This lever hangs from a rocker's pivot and works the rod that keeps the rover's body level. Eight are needed a year.

Measure from the pivot axis and, outward, from the body's side (z = 0).

- Pivot barrel: 99.96 diameter from z = 30 to 75, then a 130 flange. Eight M6 screws come through the flange on radius 57, the first 22.5° from the lever's centre line, and reach 16 past z = 75.
- The axle's flange, 120 across, ends at z = 28.
- Rod end: ball centre 223 below the axis at z = 65, 28 high between its faces. An M12 × 45 screw passes up through it.
- Two 24 mm stop pins stand on the body 107 below the axis and 92.3 to each side. The lever swings ±15° freely and should meet a pin at about 17°.

Worst load: 3.1 kN along the rod, level, either way. Outdoors, in sand.

A 3.1 kN side load on a 223 mm lever is a bending job in one plane, so I want width there and little thickness. I mill it from 6061-T6 plate; eight a year don't pay for anything with a tool.

The hub is 130 across and 45 long, bored 100 to sit on the barrel's full seat, with eight M6 threads 18 deep. The arm is 20 thick and 90 wide down to 125 mm, then tapers to 40 at the tip. It meets the stop pins just below the end of the straight part, at a little over 17°.

Pockets 14 deep leave a 6 mm web with 8 mm ribs. At the first pocket the moment is 3.1 kN × 148 mm = 459 N m, and the section there sees about 28 MPa.

The tip ends 209 from the axis, where the ball's upper face lies. Its M12 thread is 20 deep, and the lower pockets stop short of it.

The part in build123d (millimetres):

```python
"""Rocker lever. Its arm hangs down, along x."""

from math import hypot
from build123d import *

PITCH = {3: 0.5, 4: 0.7, 5: 0.8, 6: 1, 8: 1.25, 10: 1.5, 12: 1.75, 16: 2}
PIVOT_Z = 872
HUB_D = 130
HUB_SCREW_R = 57
BARREL_START = 30
LEVER_END = 75
PIVOT_SEAT = 100
LEVER_T, LEVER_TOP, LEVER_TIP, LEVER_WAIST, LEVER_POCKET = 20, 90, 40, 125, 14
ROD_Z = 649
BALL_NECKS = 28
DOWN = (Align.CENTER, Align.CENTER, Align.MAX)
X = Vector(1, 0, 0)
Y = Vector(0, 1, 0)


def frame(origin, z, x):
    return Location(Plane(origin, x_dir=x, z_dir=z))


def ring(radius, z, count, start=0, down=False):
    """Places on a bolt circle, looking up or down."""
    return [Rot(0, 0, start + 360 * k / count) * Pos(radius, 0, z) * Rot(180 * down, 0, 0) for k in range(count)]


def outline(*corners, plane=Plane.XY):
    """A face through corners (x, y), or (x, y, radius) where they are rounded."""
    area = sum(a[0] * b[1] - a[1] * b[0] for a, b in zip(corners, corners[1:] + corners[:1]))
    with BuildSketch(plane) as sketch:
        Polygon(*[corner[:2] for corner in corners][::1 if area > 0 else -1], align=None)
        for x, y, radius in (corner for corner in corners if len(corner) == 3):
            fillet(sketch.vertices().sort_by_distance((x, y, 0))[0], radius)
    return sketch.sketch


def keyhole(diameter, width, start, end, z, blend=12):
    """A disc with a bar along x, blended where they meet."""
    with BuildSketch(Plane.XY.offset(z)) as sketch:
        Circle(diameter / 2)
        with Locations(((start + end) / 2, 0)):
            Rectangle(end - start, width)
        fillet([v for v in sketch.vertices() if abs(hypot(v.X, v.Y) - diameter / 2) < 0.01 and abs(abs(v.Y) - width / 2) < 0.01], blend)
    return sketch.sketch


def drill(places, diameter, depth):
    with Locations(*places):
        Cylinder(diameter / 2, depth, align=DOWN, mode=Mode.SUBTRACT)


def tap(places, size, depth):
    """Blind threads, drilled three pitches deeper. A through thread is a hole of its major diameter."""
    drill(places, size, depth)
    drill(places, round(size - PITCH[size] + 0.01, 1), depth + 3 * PITCH[size])


LEVER_LENGTH = PIVOT_Z - ROD_Z - BALL_NECKS / 2
LEVER_MIDDLE = LEVER_END - LEVER_T / 2

top, tip = LEVER_TOP / 2, LEVER_TIP / 2
face = Plane.XY.offset(LEVER_END)
with BuildPart() as part:
    with Locations((0, 0, LEVER_END)):
        Cylinder(HUB_D / 2, LEVER_END - BARREL_START, align=DOWN)
    extrude(keyhole(HUB_D, LEVER_TOP, 0, LEVER_WAIST, LEVER_END), -LEVER_T)
    extrude(outline((LEVER_WAIST, -top), (LEVER_LENGTH, -tip, 5), (LEVER_LENGTH, tip, 5), (LEVER_WAIST, top), plane=face), -LEVER_T)
    Hole(PIVOT_SEAT / 2)
    for side in (1, -1):  # lightening pockets
        extrude(outline((75, 4 * side, 7), (121, 4 * side, 7), (121, 37 * side, 7), (75, 37 * side, 7), plane=face), -LEVER_POCKET, mode=Mode.SUBTRACT)
        extrude(outline((129, 4 * side, 7), (172, 4 * side, 7), (172, 23 * side, 7), (129, 36 * side, 7), plane=face), -LEVER_POCKET, mode=Mode.SUBTRACT)
    tap(ring(HUB_SCREW_R, LEVER_END, 8, 22.5), 6, 18)
    tap([frame((LEVER_LENGTH, 0, LEVER_MIDDLE), X, Y)], 12, 20)

result = part.part
```
